- Pulls a robot's spring balancer: it joins the piston inside the spring housing to an eye on the arm.
- Measured from the piston end, z = 0:
  - piston: a Ø50 socket over z = 0 to 14, and an M20 screw that reaches 35 mm into the rod;
  - eye: flat face at z = 565, with an M24 hole 35 deep behind it.
- Slides 194 mm through a bronze bush, bore Ø50, 75 mm long.
- Always in tension, 19 to 38 kN at every arm stroke.
- Up to 200 mm of it stands out in wood dust.
- 1,500 needed a year.

Pull that doubles at every stroke makes the threads the critical places, so the rod is 42CrMo4, turned between chuck and tailstock.

The body is Ø49.94, to slide in the bush and enter the piston's socket. At 38 kN it carries only 19.4 MPa; the bush sets its diameter, not strength. Left as turned, bare steel would rust and, with the wood dust, wear the bush, so the body is ground to Ø49.90, hard-chromed 0.02 mm thick, which makes Ø49.94, and polished. Both threads, the relief and the shoulder are masked: hard chrome is full of fine cracks, which could run on into the steel there.

At the eye a shoulder at 565 mm seats on the flat face, so the joint can be tightened solid. Behind it a Ø19.5 relief, 6 mm long, lets the M24 thread run out. That is the weakest section. The pull alone gives 38,000 / 299 mm² = 127 MPa there, but the joint must be tightened beyond 38 kN, or the shoulder lifts. Tightening to 60 kN gives 201 MPa, and both together at most 328 MPa: about half the 650 MPa at which this steel yields, quenched and tempered. The 24 mm of thread beyond the relief ends 5 mm short of the hole's full thread.

Where the relief meets the shoulder, the pull can swing the stress by 64 MPa at every stroke, and a sharp corner could start a crack, so that corner has a 1 mm radius. The radius reaches Ø21.5, but the eye's thread stands in to Ø20.8 and would hold the shoulder off its face. The eye's designer is therefore asked for a 90° countersink, Ø25, on the M24 hole. It is 2.1 mm deep and the rod's thread starts 6 mm in, so no grip is lost.

The other end is tapped M20, 42 mm deep, so the screw cannot bottom. Both ends have 2 mm chamfers.

CAD program (build123d, mm):

```python
"""Piston rod."""

import math
from collections import namedtuple
from build123d import *

Seat = namedtuple("Seat", "up at d floor mouth lead", defaults=[0])  # a faced pad or a bore; one with a lead-in is a fit, and one no deeper than its lead-in is that chamfer alone
Flat = namedtuple("Flat", "up corners floor mouth")
Holes = namedtuple("Holes", "up at d top depth")
Reamed = namedtuple("Reamed", "up at d top depth")  # H7, for dowels and gauges
Slot = namedtuple("Slot", "up at width top depth centre", defaults=[(0, 0)])  # for a dowel beside a pilot or a first dowel at centre: snug across, and free along the radius
Taps = namedtuple("Taps", "up at d top depth pitch lean", defaults=[0, (0, 0)])  # pitch, if not coarse; lean: degrees, to stand square on a face with draft
Turned = namedtuple("Turned", "start outside inside edge", defaults=[(), 0.5])  # steps along z: (diameter, where it ends)


def spot(up, level, at=(0, 0), turn=0):
    """The place at that height on an axis, with its z along up."""
    axis = "XYZ".index(up[1])
    origin, normal = list(at), [0, 0]
    origin[axis:axis] = [level]
    normal[axis:axis] = [int(up[0] + "1")]
    return Plane(tuple(origin), (0, 1, 0) if axis == 0 else (1, 0, 0), tuple(normal)).location * Rot(0, 0, turn)


MIDDLE = [(0, 0)]
PLAY = 0.06
PITCH = {3: 0.5, 4: 0.7, 5: 0.8, 6: 1, 8: 1.25, 10: 1.5, 12: 1.75, 16: 2, 20: 2.5, 24: 3}
RUN_OUT, DRILL_POINT = 3, 118  # pitches drilled past a thread; degrees
SLOT_ROOM, SLOT_LEAD = 1, 0.5  # how far a dowel may lie off its radius either way, and the chamfer of its slot
ROD_D = 50
ROD_LENGTH = 565
PISTON_ROD = Turned(0, [(ROD_D - PLAY, ROD_LENGTH), (19.5, ROD_LENGTH + 6), (24, ROD_LENGTH + 30)], (), 2)  # the body's size is over its hard chrome
RELIEF_ROOT, RELIEF_FILLET = (0, PISTON_ROD.outside[1][0] / 2, ROD_LENGTH), 1  # a point of the corner between relief and shoulder, where a crack could start


def outline(corners, plane=Plane.XY):
    """A face through corners (a, b) or (a, b, radius)."""
    area = sum(p[0] * q[1] - q[0] * p[1] for p, q in zip(corners, [*corners[1:], corners[0]]))
    with BuildSketch() as sketch:
        Polygon(*[c[:2] for c in (corners if area > 0 else corners[::-1])], align=None)
        for a, b, radius in (c for c in corners if len(c) == 3):
            fillet(sketch.vertices().sort_by_distance((a, b, 0))[0], radius)
    return plane * sketch.sketch.face()


def pitch_of(taps):
    return taps.pitch or PITCH[taps.d]


def tap_drill(taps):
    return round(taps.d - pitch_of(taps) + 0.01, 1) if taps.d != 12 else 10.2


def cutter(feature):
    """What one machined feature takes away, from its top down."""
    if isinstance(feature, Taps):
        r, deep = tap_drill(feature) / 2, feature.depth + RUN_OUT * pitch_of(feature)
        corners = [(0, -deep - r / math.tan(math.radians(DRILL_POINT / 2))), (r, -deep), (r, -feature.depth), (feature.d / 2, -feature.depth), (feature.d / 2, 0)]
    elif isinstance(feature, (Holes, Reamed)):
        corners = [(0, -feature.depth), (feature.d / 2, -feature.depth), (feature.d / 2, 0)]
    else:
        r, deep, lead = feature.d / 2, abs(feature.mouth - feature.floor), feature.lead
        corners = [(0, -deep), (r, -deep), *([(r, -lead)] if 0 < lead < deep else []), (r + lead, 0)]
    with BuildPart() as part:
        revolve(outline([*corners, (0, 0)], Plane.XZ), Axis.Z)
    return part.part.solid()


def places(feature, lift=0):
    level = feature.floor if isinstance(feature, Seat) else feature.top
    lean = feature.lean if isinstance(feature, Taps) else (0, 0)
    return [spot(feature.up, level, at) * Rot(*lean, 0) * Pos(0, 0, lift) for at in feature.at]


def slot_place(slot):
    """The middle of its mouth, with x along the radius."""
    middle = spot(slot.up, slot.top, slot.at)
    return Plane(middle.position, middle.position - spot(slot.up, slot.top, slot.centre).position, Plane(middle).z_dir).location


def slot_cutter(slot):
    with BuildPart() as part:
        with BuildSketch(Plane.XY.offset(-SLOT_LEAD)) as section:
            SlotCenterToCenter(2 * SLOT_ROOM, slot.width)
        extrude(amount=SLOT_LEAD - slot.depth)
        extrude(section.sketch, SLOT_LEAD, taper=-45)
    return slot_place(slot) * part.part.solid()


def machine(features):
    """Cuts faces and seats, then holes and threads, into the piece that is being built."""
    milled, drilled = [], []
    for feature in features:
        if isinstance(feature, Flat):
            a, b = (tuple(spot(feature.up, level, corner).position) for level, corner in zip((feature.floor, feature.mouth), feature.corners))
            milled.append(Solid.make_box(*(abs(q - p) for p, q in zip(a, b)), Plane(tuple(map(min, a, b)))))
        elif isinstance(feature, Slot):
            drilled.append(slot_cutter(feature))
        else:
            tool, tools, lift = cutter(feature), *((milled, abs(feature.mouth - feature.floor)) if isinstance(feature, Seat) else (drilled, 0))
            tools += [at * Rot(0, 0, 10) * tool for at in places(feature, lift)]
    for tools in (milled, drilled):
        if tools:
            add(tools, mode=Mode.SUBTRACT, clean=False)


def stepped(start, steps, edge, inside=False, open_end=True):
    """Corners (radius, z) of a row of diameters, with each outer corner chamfered."""
    way, corners = (1 if inside else -1), []
    for k, (d, end) in enumerate(steps):
        r = d / 2
        first = k == 0 or (steps[k - 1][0] - d) * way > 2 * edge
        last = open_end if k == len(steps) - 1 else (steps[k + 1][0] - d) * way > 2 * edge
        corners += [(r + way * edge, start), (r, start + edge)] if first else [(r, start)]
        corners += [(r, end - edge), (r + way * edge, end)] if last else [(r, end)]
        start = end
    return corners


def turn(sizes):
    """Adds a turned body to the piece that is being built."""
    end = sizes.outside[-1][1]
    through = bool(sizes.inside) and sizes.inside[-1][1] == end
    bore = stepped(sizes.start, sizes.inside, sizes.edge, True, through)
    if not through:
        bore += [(0, bore[-1][1] if bore else sizes.start), (0, end)]
    revolve(outline(stepped(sizes.start, sizes.outside, sizes.edge) + bore[::-1], Plane.XZ), Axis.Z)


ROD_THREAD = Taps("-Z", MIDDLE, 20, 0, 42)
sizes = PISTON_ROD
features = [ROD_THREAD]

with BuildPart() as part:
    turn(sizes)
    fillet(part.edges().sort_by_distance(RELIEF_ROOT)[0], RELIEF_FILLET)
    machine(features)

result = part.part
```
